Eight identical contacts hold four AA cells on a robot's circuit board, one at each end of every cell. Datum: the board's top face, and the cell's axis above it.

- Cells: IEC LR6, up to 14.5 mm across and 50.5 mm long; 14.3 × 50.3 mm is typical. Axis at 7.9 mm.
- The backs of a facing pair stand 51.6 mm apart.
- Three cells lie side by side at 15 mm spacing, the middle one shifted 8.7 mm lengthwise so that neighbouring contacts do not meet. The fourth lies across their ends, its axis 9.2 mm from the backs of the outer two cells' contacts.
- The board is 1.6 mm thick and can be drilled to suit.
- Cells are pressed in from above by thumb, 30 N a cell, and pulled out by hand. They must stay in while the robot walks.
- Current: up to 3.2 A, of which the four servos take 2.8 A when stalled and the controller 0.4 A.
- No part of a contact higher than 15 mm above the board.
- 40,000 a year.

One strip of spring steel, 0.3 mm thick, can press the cell's end, hold its sides and carry the current. At 40,000 a year it is blanked in a die, bent on a multi-slide, then nickel-plated for contact and solder, and baked.

The end tab is 8 mm wide. A dimple 0.35 mm high makes contact near the cell's axis, and the top flares back 35° to lead the cell in. On an upright tab the dimples would only just touch a 50.3 mm cell and not press it. An LR6 may be as short as 49.5 mm, which would leave a gap of 0.8 mm and an open circuit. The bend at the tab's root is therefore 96°, so that the tab leans 6° toward the cell: without a cell, the middles of a facing pair's dimples stand 48.8 mm apart, and even the shortest cell pushes each tab back by at least 0.35 mm. The tips of the flares stand 51.4 mm apart, so a cell of 50.5 mm still enters between them. Contact with the shortest ones is still to be tested.

Two wings, 7 mm long, follow the cell's side and wrap 8° past its widest line, so it snaps in. Their lips turn outward to open as the cell comes down.

A second dimple in the base stops a 14.5 mm cell at its proper height. The thumb's 15 N a clip then goes straight into the board and does not spread the wings. Two legs, 1 mm wide and 3 mm long, reach through the board for soldering.

CAD program (FreeCAD, mm):

```python
"""Cell clip. Spring clip for one end of a cell: a flared end contact with a dimple, a seat between two wings, two solder legs."""

import FreeCAD as App
import Part
from FreeCAD import Vector
from math import cos, radians, sin, tan

CELL_D = 14.3
CELL_Z = 7.9
CLIP_T, CLIP_R, CLIP_W = 0.3, 1.2, 8
TAB_H, TAB_LEAN, FLARE_TURN, FLARE_L = 11.8, 6, 35, 1.8  # the tab leans in to press the cell's end; the flare leads it in
DIMPLE_D, DIMPLE_H, DIMPLE_Z = 3.4, 0.35, 8.6
CLIP_HOLE, CLIP_HOLE_Y, CLIP_HOLE_Z = 1.5, 2, 3.2
WING_X, WING_L, WING_RISE, WING_WRAP, WING_NECK, LIP_TURN, LIP_L = 3.2, 7, 60, 8, 2, 47, 0.5
SEAT_D, SEAT_X = 2.6, WING_X + WING_L / 2  # a second dimple, in the base, on which a cell of 14.5 lies
LEG_X = 11.8
LEG_W = 1
LEG_L = 3
WING_R = CELL_D / 2
WING_CORNER = (WING_R - (CELL_Z - CLIP_T) * cos(radians(WING_RISE))) / sin(radians(WING_RISE))
CLIP_WAIST = WING_CORNER - CLIP_R * tan(radians(WING_RISE / 2))  # half the flat between the wings
WING_FLANK = (WING_R * sin(radians(WING_RISE)) - WING_CORNER) / cos(radians(WING_RISE)) - CLIP_R * tan(radians(WING_RISE / 2))
WING_ARC = 90 - WING_RISE + WING_WRAP
WING = [(WING_RISE, CLIP_R, WING_FLANK), (WING_ARC, WING_R, WING_NECK), (-LIP_TURN, CLIP_R, LIP_L)]
TAB = [(90 + TAB_LEAN, CLIP_R, TAB_H - CLIP_R - CLIP_T), (-TAB_LEAN - FLARE_TURN, CLIP_R, FLARE_L)]
LEG = [(-90, CLIP_R, LEG_L - CLIP_R)]
TAB_ROOT, SHOULDER, CLIP_L = CLIP_R + CLIP_T, WING_X - 1, LEG_X + LEG_W / 2
# The leaning tab's back; heights on it count from the end of the root's bend
TAB_UP = Vector(sin(radians(TAB_LEAN)), 0, cos(radians(TAB_LEAN)))
TAB_NORMAL = Vector(cos(radians(TAB_LEAN)), 0, -sin(radians(TAB_LEAN)))
TAB_BACK = App.Placement(Vector(TAB_ROOT, 0, TAB_ROOT) - TAB_NORMAL * TAB_ROOT,
                         App.Rotation(Vector(0, 1, 0), TAB_UP, TAB_NORMAL, "ZXY"))
FLANGES = [(LEG, LEG_X, way * CLIP_WAIST, way * 90, LEG_W) for way in (1, -1)] + [(TAB, TAB_ROOT, 0, 180, CLIP_W)]
FLANGES += [(WING, WING_X + WING_L / 2, way * CLIP_WAIST, way * 90, WING_L) for way in (1, -1)]


def flange(bends):
    """Section of a strip that leaves the origin along +x and is bent as listed."""
    sides, ends = [], []
    for z in (0, CLIP_T):
        at, way = Vector(0, 0, z), 0
        edges = []
        for angle, radius, flat in bends:
            radius += CLIP_T - z if angle > 0 else z
            side = radius if angle > 0 else -radius
            centre = at + Vector(-sin(radians(way)), 0, cos(radians(way))) * side
            middle, end = [centre + Vector(sin(radians(way + a)), 0, -cos(radians(way + a))) * side
                           for a in (angle / 2, angle)]
            edges.append(Part.Arc(at, middle, end).toShape())
            way += angle
            at = end + Vector(cos(radians(way)), 0, sin(radians(way))) * flat
            edges.append(Part.LineSegment(end, at).toShape())
        sides.append(edges)
        ends.append(at)
    tip = Part.LineSegment(*ends).toShape()
    root = Part.LineSegment(Vector(0, 0, CLIP_T), Vector(0, 0, 0)).toShape()
    return Part.Face(Part.Wire(sides[0] + [tip] + sides[1][::-1] + [root]))


half = [(TAB_ROOT, CLIP_W / 2), (SHOULDER, CLIP_W / 2), (SHOULDER, CLIP_WAIST), (CLIP_L, CLIP_WAIST)]
outline = [Vector(x, -y, 0) for x, y in half] + [Vector(x, y, 0) for x, y in half[::-1]]
base = Part.Face(Part.makePolygon(outline + outline[:1])).extrude(Vector(0, 0, CLIP_T))

strips = []
for bends, x, y, turn, width in FLANGES:
    strip = flange(bends).translated(Vector(0, -width / 2, 0)).extrude(Vector(0, width, 0))
    strips.append(strip.rotated(Vector(0, 0, 0), Vector(0, 0, 1), turn).translated(Vector(x, y, 0)))
clip = base.fuse(strips).removeSplitter()

for plane, (x, y), diameter in ((TAB_BACK, (0, DIMPLE_Z - TAB_ROOT), DIMPLE_D), (App.Placement(), (SEAT_X, 0), SEAT_D)):
    bump, hollow = [
        Part.makeCone(diameter / 2 + DIMPLE_H, diameter / 2, DIMPLE_H, Vector(x, y, face)).transformed(plane.toMatrix())
        for face in (CLIP_T, 0)
    ]
    clip = clip.fuse(bump).removeSplitter().cut(hollow)

hole = Part.makeCylinder(CLIP_HOLE / 2, CLIP_T, Vector(CLIP_HOLE_Y, CLIP_HOLE_Z - TAB_ROOT, 0))
clip = clip.cut(hole.transformed(TAB_BACK.toMatrix()))

result = clip
Part.show(result)
```
